Two solid 25 mm aluminium struts stand between an underwater cutter's drive case and its motor plate. This part seats each strut end, four in one machine and 40 a year. Below, it stands in a recess in the case, 30.2 mm wide and 8 mm deep; above, it bears on the flat plate. An M8 screw comes along the axis through case or plate into the strut's tapped end, which must stop 8 mm short of the surface that the part bears on. The motor's jam torque pushes each strut sideways with 141 N, and bends it at its end with up to 28 N·m. Sea water surrounds the part.

A strut held only by its screw would rock on a 25 mm face. A deep cup steadies it and widens its foot to 30 mm, which drops into the case's recess with 0.2 mm of play.

I turn the cup from 6061-T6 bar, so that it matches the aluminium around it in sea water. It is 60 mm long. The floor is 8 mm thick, as the strut's position asks, with a 9 mm hole for the screw. When tightened, the screw clamps the floor between strut and case, or strut and plate.

Above the floor is a 25.2 mm bore, about 52 mm deep, with a chamfered mouth to start the strut. The wall is 2.4 mm. Even if the cup took all of the 28 N·m, its section of 1,331 mm³ would see 21 MPa. The same piece serves both ends, turned over.

CAD program (FreeCAD, mm):

```python
"""Strut socket, drawn as it stands on the case: the face that it bears on lies at Z = 31, not at the origin, and its mouth points up."""

import FreeCAD as App
import Part
from FreeCAD import Vector

CLEAR = {4: 4.5, 6: 6.6, 8: 9}
CASE_TOP = 39
SPOT_H = 8
SEAT_Z = CASE_TOP - SPOT_H
STRUT_D = 25
SOCKET_D = 30
SOCKET_TOP = 91
SOCKET_FLOOR = 8


def turned(outer, inner):
    """The half section of a turned piece, from its outer and inner steps (diameter, z), both with z rising."""
    points = [Vector(d / 2, 0, z) for d, z in (*outer, *inner[::-1])]
    return Part.Face(Part.makePolygon(points + points[:1]))


def lathe_piece(outer, inner):
    return turned(outer, inner).revolve(Vector(0, 0, 0), Vector(0, 0, 1), 360)


def plain(d, z0, z1, lead=0.5):
    """One diameter, with a lead-in at both ends: negative in a bore."""
    return (d - 2 * lead, z0), (d, z0 + abs(lead)), (d, z1 - abs(lead)), (d - 2 * lead, z1)


STRUT_FOOT = SEAT_Z + SOCKET_FLOOR
STRUT_SOCKET = (
    plain(SOCKET_D, SEAT_Z, SOCKET_TOP),
    (
        (CLEAR[8], SEAT_Z),
        (CLEAR[8], STRUT_FOOT),
        (STRUT_D + 0.2, STRUT_FOOT),
        (STRUT_D + 0.2, SOCKET_TOP - 0.5),
        (STRUT_D + 1.2, SOCKET_TOP),
    ),
)

result = lathe_piece(*STRUT_SOCKET)
Part.show(result)
```
